Each end of a small spring-and-damper unit must swing on a pivot that stands out from a flat aluminium face. Four pivots go into every robot, 12,000 a year.
- The damper's eye is 14 mm outside, 10 mm wide, with a 9 mm PTFE-lined bore.
- The spring's seats on the same unit are 21 mm across, centred on the eye's width, and must not rub on the flat face.
- The face has a tapped M6 hole at the pivot's axis.
- The eye turns a few degrees to and fro whenever the wheel moves, under up to 110 N from the spring.
- The pivot must stay tight while the eye stays free.
- Floor water and dust reach it.

If a screw clamped the eye itself, the eye would bind. So a sleeve takes the clamping force and the eye turns on it. It is turned in one piece from stainless steel 304, which gives the PTFE a running surface that doesn't rust.

The journal is 8.92 mm across in the 9 mm bore, and 10.2 mm long for an eye of 10 mm. That leaves 0.2 mm of end play once an M6 screw has pulled the sleeve tight. The screw's head keeps the eye on.

The collar sets the distance from the face. The spring's seat reaches 10.5 mm from the eye's middle, and with the eye against the collar the middle lies 7 + 5 = 12 mm out, so 1.5 mm stays clear. The collar's 12 mm diameter gives the eye a shoulder and the sleeve a broad foot. The bore is 6.2 mm, and a 0.3 mm chamfer leads the eye on.

The fillet under an M6 head can be 6.8 mm across, 0.6 mm more than the bore. On a sharp edge the head would ride on its fillet instead of sitting flat, and the joint could settle and lose its grip. So that end of the bore has a 0.35 mm chamfer, which opens it to 6.9 mm and leaves the head a flat ring 0.7 mm wide.

CAD program (CadQuery, mm):

```python
"""Damper sleeve. Screwed tight to the aluminium face, which is z = 0; a damper's eye turns on it, between its collar and the screw's head."""

import cadquery as cq

DAMPER_EYE, EYE_BORE, EYE_PLAY = (14, 10), 9, 0.2
JOURNAL_D, SLEEVE_BORE, SLEEVE_CHAMFER, COLLAR_D, COLLAR_H = EYE_BORE - 0.08, 6.2, 0.3, 12, 7
JOURNAL_L = DAMPER_EYE[1] + EYE_PLAY
HEAD_CHAMFER = 0.35  # in the bore, clear of the fillet under the screw's head

bore, collar, journal, end = SLEEVE_BORE / 2, COLLAR_D / 2, JOURNAL_D / 2, COLLAR_H + JOURNAL_L

result = (
    cq.Workplane("XZ")
    .polyline([
        (bore, 0),
        (collar, 0),
        (collar, COLLAR_H),
        (journal, COLLAR_H),
        (journal, end - SLEEVE_CHAMFER),
        (journal - SLEEVE_CHAMFER, end),
        (bore + HEAD_CHAMFER, end),
        (bore, end - HEAD_CHAMFER),
    ])
    .close()
    .revolve(360, (0, 0, 0), (0, 1, 0))
)
```
